This is the structural link between elbow and wrist of a welding robot's arm.

Take the elbow's shoulder as zero. From it a spigot, 72.85 mm across and 30 mm long, enters the link and is bonded in. A 3 mm cross pin at 15 mm fixes its angle. The wrist's ring has its shoulder at 266 mm. Its spigot, 72.93 mm across and 20 mm long, points back into the link and has eight radial M3 threads, equally spaced, 11 mm from the shoulder. The first is in line with the cross pin. This end must open for service. Both shoulders are 78 mm across.

A power and data lead runs through the middle. Worst load is 150 N m of bending at the elbow and 30 N m of twist. The outside is touched by hand, so no heads may stand proud. 300 a year.

A round tube suits bending from any side together with twist, and leaves the middle free for the lead. I take drawn 6061 tube, 78 × 72 mm, cut to 266 mm, so the outside runs level with both shoulders.

Drawn bores are not accurate enough for a bond or a slip fit. Both ends are therefore bored to 73 mm, 31 mm deep, which gives an even glue gap of 0.075 mm a side at the elbow and 0.07 mm play in all at the wrist. The wall there is 2.5 mm. At 150 N m the stress is 150 000 / 10 850 = 14 N/mm², far below what 6061 bears. The bond has 6900 mm² and sees about 0.1 N/mm² from the twist. The bending shears it more, by up to 150 000 / (π × 36.5² × 30) = 1.2 N/mm², still far below the 15 N/mm² or so that a structural epoxy bears on clean, roughened aluminium.

The eight wrist holes are countersunk to 7 mm so that M3 heads lie below the surface. One jig drills them in line with the cross pin's hole, because that line sets the wrist's angle to the elbow.

The part in build123d (millimetres):

```python
"""Forearm tube."""

import math
from types import SimpleNamespace as Sizes
from build123d import *

PITCH = {2: 0.4, 2.5: 0.45, 3: 0.5, 4: 0.7, 5: 0.8, 6: 1, 8: 1.25, 10: 1.5, 12: 1.75}
CLEAR = {2: 2.4, 2.5: 2.9, 3: 3.4, 4: 4.5, 5: 5.5, 6: 6.6, 8: 9}
LEAD_IN = 0.4  # chamfer on spigots, bores and seats
DOWEL = 3
COUNTERSINK = 7
FOREARM = 395
SMALL = Sizes(  # sizes of a wrist joint; the tube's length needs only port_x, from the joint's axis to the face that takes the ring
    name="Small", d=80, wall=3.5, length=106, port_z=51, port_x=51, port_d=78, port_bore=54, blend=8,
    rim_z=101, lip_z=93, lip_d=67, cap_d=66, cap_screw=(2, 8), cap_circle=73.5,
    # output plate and SHG-14 gear unit
    screw=3, out_circle=64, out_count=8, out_length=25, out_tap=6.5, plate_z=4, skirt_d=75, skirt_z=6, seam_ring=72, access=(29, 120),
    gear_d=70, hat_z=6.5, outer_z=20, spline_d=50, spline_z=(26.5, 32.5), cup_d=36, spline_circle=44, spline_count=8, spline_length=16,
    # motor, its shields and its shaft
    shield_d=66, seat_z=(40, 60), stator=(50, 30), stator_z=(43.5, 58), rotor_z=(45, 56), tie_circle=58, tie_count=6, tie_length=30,
    bearing=(17, 26, 5), bearing_ring=19.9, bearing_z=(38, 59), seal=(23, 3), shaft_bore=11.5, nose=(16, 15), tail=(16.5, 15.4), shaft_z=(24.5, 80),
    nose_fit=0.03, flange_z=65, lead_at=(21.5, 120), channel=(29, 16), mount_z=53.5,
    # brake, encoders and board
    brake_d=48, brake_z=(66, 77), brake_screw=(2, 12), brake_circle=42, tube=(10, 8), out_track=(25, 29), motor_track=(33, 38),
    board_d=65, board_z=87, board_hole=12, post=(2.5, 4.5), post_angles=(60, 180, 300), dowel_angle=240, nano_fits=[((0, -28), 90), ((8.8, 0), 0)],
    tie_holes=[(-8.5, 7), (-2, 9)])
FORE_TUBE = (78, 72)
FORE_SEAT = FORE_TUBE[1] + 1
BOND = 30
ELBOW_REACH = 76
FORE_LIP = 2
FORE_SCREW_Z = 13
FORE_SCREWS = 8
RIGHT = (1, 0, 0)
BELOW = (Align.CENTER, Align.CENTER, Align.MAX)


def polar(radius, angle, z=0):
    return (radius * math.cos(math.radians(angle)), radius * math.sin(math.radians(angle)), z)


def facing(at, direction):
    """A place whose z looks along direction."""
    return Location(Plane(at, z_dir=direction))


def holes(points, out, d, depth, through=False, kind="drill", pitch=None, bore=None, sink=None):
    """A pattern of holes in the face that looks along out. kind: drill, ream, bore or tap; bore: a counterbore's size and depth; sink: a countersink's size."""
    return Sizes(points=points, out=out, d=d, depth=depth, through=through, kind=kind, bore=bore, sink=sink, pitch=pitch or PITCH.get(d))


def slip_holes(points, out, d, depth, through=False):
    return holes(points, out, d + 0.02, depth, through, "ream")


def tap_drill(h):
    """Size and depth of the hole under a thread."""
    return round(h.d - h.pitch, 2 if h.d < 3.5 else 1), h.depth + (0 if h.through else 2 * h.pitch)


def drill(patterns):
    """Cuts hole patterns into the part that is being built."""
    for h in patterns:
        with Locations(*[facing(p, h.out) for p in h.points]):
            for d, depth in filter(None, [(h.d, h.depth), h.bore, h.kind == "tap" and not h.through and tap_drill(h)]):
                Cylinder(d / 2, depth, align=BELOW, mode=Mode.SUBTRACT)
            if h.sink:
                Cone(h.d / 2, h.sink / 2, (h.sink - h.d) / 2, align=BELOW, mode=Mode.SUBTRACT)


def corners(profile):
    """(radius, z) along a turned profile of (diameter, z) or (diameter, z, chamfer)."""
    flat, out = [Vector(p[0] / 2, p[1]) for p in profile], []
    for k, p in enumerate(profile):
        sides = (flat[k - 1], flat[(k + 1) % len(flat)])
        out += [flat[k] + (q - flat[k]).normalized() * p[2] for q in sides] if len(p) > 2 else [flat[k]]
    return [(v.X, v.Y) for v in out]


def half_section(profile):
    with BuildSketch(Plane.XZ) as sketch:
        Polygon(*corners(profile), align=None)
    return sketch.sketch


def tube_profile(tube, seat, length):
    """A drawn tube with a bored seat in each end."""
    (outside, bore), deep = tube, BOND + 1
    return [(seat, 0, LEAD_IN), (outside, 0), (outside, length), (seat, length, LEAD_IN), (seat, length - deep), (bore, length - deep), (bore, deep),
            (seat, deep)]


FORE_TUBE_LENGTH = FOREARM - ELBOW_REACH - SMALL.port_x - FORE_LIP
FORE_ANGLES = [360 / FORE_SCREWS * k for k in range(FORE_SCREWS)]
FORE_TUBE_HOLES = [slip_holes([(FORE_TUBE[0] / 2, 0, BOND / 2)], RIGHT, DOWEL, 3, True),
                   *[holes([polar(FORE_TUBE[0] / 2, angle, FORE_TUBE_LENGTH + FORE_LIP - FORE_SCREW_Z)], polar(1, angle), CLEAR[3], 3, True, sink=COUNTERSINK)
                     for angle in FORE_ANGLES]]
profile = tube_profile(FORE_TUBE, FORE_SEAT, FORE_TUBE_LENGTH)
patterns = FORE_TUBE_HOLES

with BuildPart() as part:
    revolve(half_section(profile), axis=Axis.Z)
    drill(patterns)

result = part.part
```
